With no tail, a flying-wing drone balanced 438 mm behind its nose needs an upright surface at each wing tip to keep it pointing forward; this is the left one, 1,500 a year. It joins the wing at x = 1048, z = 26 (x from the centreline, z from the root chord), where the tip has curled up to 55° on a 28 mm radius and its section runs from y = 702 to 874 behind the nose, 15 mm thick, with two 3 mm dowels at y = 745 and 790 that enter 9 mm. The dowels cross the seam at x = 1045.9, z = 27.7, which is 2.5 mm off the chord towards the inside of the curl. Expect about 5 N of side load at 90 km/h and knocks in the grass, and keep it below z = 280 so that the wing still fits its transport box.

Side area far aft is what counts here, and little mass may sit at the tip, so the winglet is solid EPO bead foam from an aluminium tool. The foot continues the wing's curl from 55° to 98.5°, so the skin runs on without a corner and the blade leans 8.5° inward.

From there the blade rises 180 mm, tapering from a 160 mm chord to 107 mm. That gives about 0.024 m², and the swept leading edge carries it back to y = 833 at the top. The tip stands at z = 225, inside the box limit.

The 5 N acts about 100 mm above the seam, so 0.5 N m passes through a bond 172 mm long. The dowels locate the winglet while the glue sets. Their holes are drilled after moulding, square to the seam.

The model, in CadQuery:

```python
"""Left winglet."""

import math
import cadquery as cq

GLUE = 0.05  # bond line round tubes and plates
ROOT_X, ROOT_LE, ROOT_TE, ROOT_TOP, ROOT_BOTTOM, EDGE, REFLEX = 205, 251, 696, 28, 19, 1.5, 1.35
SWEEP, DIHEDRAL = 27.6, 1
ELEVON_IN = 510
ELEVON_OUT = 1004
TIP_X, CURL_R, CURL_SWEEP, SEAM = 1025, 28, 40, 55  # the tip curls up; the winglet's seam lies SEAM degrees round the curl
WING_TE = [(ROOT_X, ROOT_TE), (280, 698), (355, 705), (430, 717), (ELEVON_IN, 735), (ELEVON_OUT, 862)]
WING_TOP = [(ROOT_X, ROOT_TOP), (ELEVON_IN, 19.5), (TIP_X, 9.5)]
WING_BOTTOM = [(ROOT_X, ROOT_BOTTOM), (ELEVON_IN, 13.5), (TIP_X, 6.5)]
WINGLET_H, WINGLET_LEAN, WINGLET_LE, WINGLET_TE, WINGLET_TOP, WINGLET_BOTTOM = 180, 8.5, 833, 940, 5, 4
DOWEL_D, DOWEL_L, DOWEL_YS = 3, 18, (745, 790)


def sin(a):
    return math.sin(math.radians(a))


def cos(a):
    return math.cos(math.radians(a))


def tan(a):
    return math.tan(math.radians(a))


def between(x, table):
    """The value at x on straight lines through the table's pairs."""
    (x0, y0), (x1, y1) = next((pair for pair in zip(table, table[1:]) if x <= pair[1][0]), table[-2:])
    return y0 + (y1 - y0) * (x - x0) / (x1 - x0)


def height(s, third, edge, reflex):
    """An aerofoil's height at the share s of its chord."""
    return math.sqrt(s) * (edge + (third * math.sqrt(3) - edge) * (1.5 * (1 - s)) ** reflex)


def section_plane(x, z, roll):
    """A fore-and-aft workplane through x, z: its x runs aft, its y up, rolled by roll degrees."""
    return cq.Workplane(cq.Plane(origin=(x, 0, z), xDir=(0, 1, 0), normal=(cos(roll), 0, sin(roll))))


def aerofoil(x, z, roll, le, te, top, bottom):
    """A fore-and-aft section whose chord lies at x, z, rolled up by roll degrees."""
    shares = [(k / 10) ** 2 for k in range(11)]
    rises = [(s, height(s, top, EDGE, REFLEX)) for s in shares[::-1]] + [(s, -height(s, bottom, EDGE, 1)) for s in shares[1:]]
    points = [(le + s * (te - le), h) for s, h in rises]
    return section_plane(x, z, roll).spline(points, parameters=list(range(len(points)))).close().val()


def chord_z(x):
    return (x - ROOT_X) * tan(DIHEDRAL)


def wing_row(x):
    """Leading edge, trailing edge, height and depth at x, measured on round the tip's curl."""
    le = ROOT_LE + (min(x, TIP_X) - ROOT_X) * tan(SWEEP) + max(x - TIP_X, 0) * tan(CURL_SWEEP)
    return le, between(x, WING_TE), between(x, WING_TOP), between(x, WING_BOTTOM)


def curl(roll):
    return TIP_X + CURL_R * sin(roll), chord_z(TIP_X) + CURL_R * (1 - cos(roll))


def curl_section(roll):
    return aerofoil(*curl(roll), roll, *wing_row(TIP_X + CURL_R * math.radians(roll)))


UPRIGHT = 90 + WINGLET_LEAN
WINGLET_TIP = (curl(UPRIGHT)[0] + WINGLET_H * cos(UPRIGHT), curl(UPRIGHT)[1] + WINGLET_H * sin(UPRIGHT))
DOWELS = [(y, 2.5) for y in DOWEL_YS]


def winglet_skin():
    foot = cq.Solid.makeLoft([curl_section(SEAM + (UPRIGHT - SEAM) * k / 3) for k in range(4)])
    blade = cq.Solid.makeLoft([curl_section(UPRIGHT), aerofoil(*WINGLET_TIP, UPRIGHT, WINGLET_LE, WINGLET_TE, WINGLET_TOP, WINGLET_BOTTOM)])
    return cq.Workplane(obj=foot).union(cq.Workplane(obj=blade))


def dowel_holes():
    return section_plane(*curl(SEAM), SEAM).pushPoints(DOWELS).circle(DOWEL_D / 2 + GLUE).extrude((DOWEL_L + 1) / 2, both=True)


def make_left_winglet():
    return winglet_skin().cut(dowel_holes())


result = make_left_winglet()
```
